- Carries a servo motor's rotor, brake hub and resolver, and drives the machine.
- Datum: mounting face; distances run rearward.
- Output end: 9 k6, plain, 20 mm forward of the datum, with an M3 centre hole.
- Seal lip, 12 mm, near 2.
- Front bearing: bore 12, from 8 to 16, with a circlip in front of it.
- Rotor core with end discs: bore 14, from 29.5 to 117.5.
- Rear bearing: bore 10, from 136 to 144.
- Brake hub: bore 9, from 144 to 171, with a 3 x 3 x 8 key centred at 166.
- Resolver rotor: bore 9, from 171 to 187, then an M8 x 1 nut 6.8 long.
- A cover lies at 195.5.
- Loads: 145 N radial at -10, 60 N rearward, 3.3 N m; the brake takes 2.5 N m.
- Up to 5,600 rpm; 400 a year.

Everything must run true to two bearings, so I turn the shaft from C45 and grind its seats between centres. C45 also hardens at the seal's track.

A 16 mm collar between 16 and 29.5 stops the front bearing on one side and the rotor on the other. Behind it the steps fall from 14 to 13, 10, 9 and 8 mm, so each piece slides over the seats that follow. The core's seat is a straight knurl, 14.04 across, which grips the sheets.

The output end is the critical section: 145 N at 10 mm gives 20 MPa of bending, and 3.3 N m gives 23 MPa of torsion. Both are low for C45.

The keyway is 1.8 mm deep and 3.02 wide. The nut clamps hub, resolver and bearing against the shoulder at 136. The shaft ends at 194.5, 1 mm before the cover.

The model, in FreeCAD:

```python
"""Shaft."""

import math
import FreeCAD as App
import Part
from FreeCAD import Vector

LEAD_IN, EDGE = 0.5, 0.3
M3 = 3
M3_PITCH = 0.5
DRILL_PAST = 2
FRONT_BEARING, REAR_BEARING = (12, 28, 8, 17.1), (10, 26, 8, 15.1)
FRONT_BEARING_X = 8
REAR_BEARING_X = 136
FRONT_SHOULDER_X, BRAKE_X = FRONT_BEARING_X + FRONT_BEARING[2], REAR_BEARING_X + REAR_BEARING[2]
SEAT_GRIP = 0.004
CLIP_GROOVE_D = 11.5
CLIP_GROOVE_W = 1.1
STACK_X, SHEET, SHEETS = 33.5, 0.5, 160
STACK_L = SHEET * SHEETS
STACK_END_X = STACK_X + STACK_L
DISC_T = 4
DISC_X = STACK_X - DISC_T
END_D, END_L, CENTRE_D, CENTRE_TAP = 9, 20, 5.8, 9
COLLAR_D, CORE_SEAT_D, CORE_GRIP, NECK_D, TAIL_D, TAIL_PLAY = 16, 14, 0.04, 13, 9, 0.01
THREAD_D = 8
UNDERCUT_D = 6.5
UNDERCUT_W = 2
TAIL_END_X = 194.5
TAIL_CENTRE_D = 3
KEY_X, KEY_W, KEY_L, KEY_DEPTH = 166, 3, 8, 1.8  # DIN 6885 A
KEY_PLAY = 0.02  # the keyway is 2.98 to 3.06 wide; the shaft nut clamps the hub, so the key doesn't rock
RESOLVER_X = 171
RESOLVER_L = 16
NUT_X = RESOLVER_X + RESOLVER_L


def revolved(points):
    """A solid turned about Z, from (radius, z) corners."""
    corners = [Vector(r, 0, z) for r, z in points]
    face = Part.Face(Part.makePolygon(corners + corners[:1]))
    return face.revolve(Vector(0, 0, 0), Vector(0, 0, 1), 360)


def tapped(z, depth):
    """A blind M3 hole from z towards +Z: the thread, and the tap drill beyond it."""
    core = (M3 - M3_PITCH) / 2
    thread_end = z + depth
    drill_end = thread_end + DRILL_PAST
    return revolved([(0, z), (M3 / 2, z), (M3 / 2, thread_end), (core, thread_end), (core, drill_end),
                     (0, drill_end + core * math.tan(math.radians(20)))])


def shaft_steps():
    """Diameter, start and end of each step, from the output end."""
    disc_end, tail, thread = STACK_END_X + DISC_T, BRAKE_X - LEAD_IN, NUT_X - LEAD_IN
    return [(END_D, -END_L, 0), (FRONT_BEARING[0] + SEAT_GRIP, 0, FRONT_SHOULDER_X), (COLLAR_D, FRONT_SHOULDER_X, DISC_X),
            (CORE_SEAT_D + CORE_GRIP, DISC_X, disc_end + LEAD_IN), (NECK_D, disc_end + LEAD_IN, REAR_BEARING_X),
            (REAR_BEARING[0] + SEAT_GRIP, REAR_BEARING_X, tail), (TAIL_D - TAIL_PLAY, tail, thread - UNDERCUT_W), (THREAD_D, thread - UNDERCUT_W, TAIL_END_X)]


def stepped(steps):
    """The outline of those steps, with a lead-in on each edge that stands out."""
    sizes, points = [0, *(d for d, _, _ in steps), 0], []
    for before, (d, start, end), after in zip(sizes, steps, sizes[2:]):
        first, last = (LEAD_IN if n == 0 else EDGE for n in (before, after))
        points += [(d / 2 - first, start), (d / 2, start + first)] if before < d else [(d / 2, start)]
        points += [(d / 2, end - last), (d / 2 - last, end)] if after < d else [(d / 2, end)]
    return points


shaft = revolved([(0, -END_L), *stepped(shaft_steps()), (0, TAIL_END_X)])

for d, width, end in ((CLIP_GROOVE_D, CLIP_GROOVE_W, FRONT_BEARING_X), (UNDERCUT_D, UNDERCUT_W, NUT_X - LEAD_IN)):  # DIN 471, DIN 76
    ring = revolved([(d / 2, end - width), (COLLAR_D, end - width), (COLLAR_D, end), (d / 2, end)])
    shaft = shaft.cut(ring)

shaft = shaft.cut(tapped(-END_L, CENTRE_TAP))

for z, inward, d in ((-END_L, 1, CENTRE_D), (TAIL_END_X, -1, TAIL_CENTRE_D)):  # 60 degree centres
    shaft = shaft.cut(Part.makeCone(d / 2, 0, d / 2 * math.sqrt(3), Vector(0, 0, z), Vector(0, 0, inward)))

key_floor = TAIL_D / 2 - KEY_DEPTH
key_r = (KEY_W + KEY_PLAY) / 2
key_end = (KEY_L + KEY_PLAY) / 2
low, high = KEY_X - key_end + key_r, KEY_X + key_end - key_r
a, b = Vector(-key_r, key_floor, low), Vector(-key_r, key_floor, high)
c, d = Vector(key_r, key_floor, high), Vector(key_r, key_floor, low)
slot = Part.Wire([
    Part.LineSegment(a, b).toShape(),
    Part.Arc(b, Vector(0, key_floor, KEY_X + key_end), c).toShape(),
    Part.LineSegment(c, d).toShape(),
    Part.Arc(d, Vector(0, key_floor, KEY_X - key_end), a).toShape(),
])
shaft = shaft.cut(Part.Face(slot).extrude(Vector(0, KEY_W, 0)))

result = shaft.removeSplitter()
Part.show(result)
```
